The last bellows on each digit of an air-driven glove needs a closed end that also anchors it. Taking the middle of the holding bracket as datum, the bracket is 7 mm long with an 8 mm bore inside an 11 mm wide cradle, whose upper half is open so that the end can be laid in, and has a 0.8 mm thick rib with a 6.4 mm bore at 0; the bellows' cuff, 3 mm long with a 7.2 mm bore and a 0.4 mm wall of soft polyethylene, reaches in from +3.5 to +0.5 mm. A cap then closes the cradle from above, and on the far side leaves room 11.4 mm wide out to -4.8 mm. Air pushes the end outwards with 10.9 N and vacuum pulls it in with 5.7 N; 100,000 a year.

The plug has to seal the bellows and pass load to the bracket in both directions. HDPE welds to the polyethylene cuff, and injection moulding gives the closed shape in one shot.

- **Spigot:** 7.3 mm, tight in the 7.2 mm cuff, with a tip tapered to 6.6 mm to lead it in. The cuff is welded on it.
- **Waist:** 6.2 mm across and 1 mm wide. The bracket's rib lies in it and takes the 10.9 N push.
- **Neck:** 7.8 mm, which fills the bracket's bore with 0.2 mm of play.
- **Flange:** 10.5 mm across, bearing on the bracket's outer face against the 5.7 N pull. It is 1.2 mm thick and ends at -4.7 mm, just inside the cap's room.

A blind core of 4.4 mm keeps the neck's wall to 1.7 mm and stops at the flange, which leaves a 1.2 mm floor.

The part in build123d (millimetres):

```python
"""End plug."""

import math
from build123d import *

def tan(degrees):
    return math.tan(math.radians(degrees))


BELLOWS_WALL = 0.4
CUFF = 3
CUFF_D = 8
CUFF_BORE = CUFF_D - 2 * BELLOWS_WALL
JOINER_D, JOINER_TIP_D, JOINER_NOSE, JOINER_BORE, CLAMP_D = CUFF_BORE + 0.1, CUFF_BORE - 0.6, 1.3, 4.4, CUFF_D
COLLAR_L = 7
HOOK_ROOM = 0.2  # the neck's play in the bracket's bore
NECK_D = CLAMP_D - HOOK_ROOM
WAIST_D = 6.2
END_FLANGE_D, END_FLANGE_T = 10.5, 1.2  # the flange bears on the bracket's outer face against the vacuum's pull
BARB_NECK = 3.6
DRAFT = 1


def turned(outline, about="x"):
    """A round body about x or z, from (along, radius) points."""
    with BuildPart() as body:
        with BuildSketch(Plane.XY if about == "x" else Plane.ZX):
            Polygon((outline[0][0], 0), *outline, (outline[-1][0], 0), align=None)
        revolve(axis=Axis.X if about == "x" else Axis.Z)
    return body.part


WAIST_X = COLLAR_L / 2 - CUFF  # the cuff's rim stops here, from the middle of the bracket
CUFF_SPIGOT = [(WAIST_X, WAIST_D / 2), (WAIST_X, JOINER_D / 2), (COLLAR_L / 2 - JOINER_NOSE, JOINER_D / 2), (COLLAR_L / 2, JOINER_TIP_D / 2)]
END_BODY = [(-COLLAR_L / 2 - END_FLANGE_T, BARB_NECK / 2), (0.1 - COLLAR_L / 2 - END_FLANGE_T, END_FLANGE_D / 2), (-COLLAR_L / 2, END_FLANGE_D / 2), (-COLLAR_L / 2, NECK_D / 2),
            (-WAIST_X, NECK_D / 2), (-WAIST_X, WAIST_D / 2), *CUFF_SPIGOT]


def joiner_bore(floor):
    return turned([(floor, JOINER_BORE / 2), (COLLAR_L / 2, JOINER_BORE / 2 + (COLLAR_L / 2 - floor) * tan(DRAFT))])


body, core = turned(END_BODY), joiner_bore(-COLLAR_L / 2)
with BuildPart() as plug:
    add(body)
    add(core, mode=Mode.SUBTRACT)

result = plug.part
```
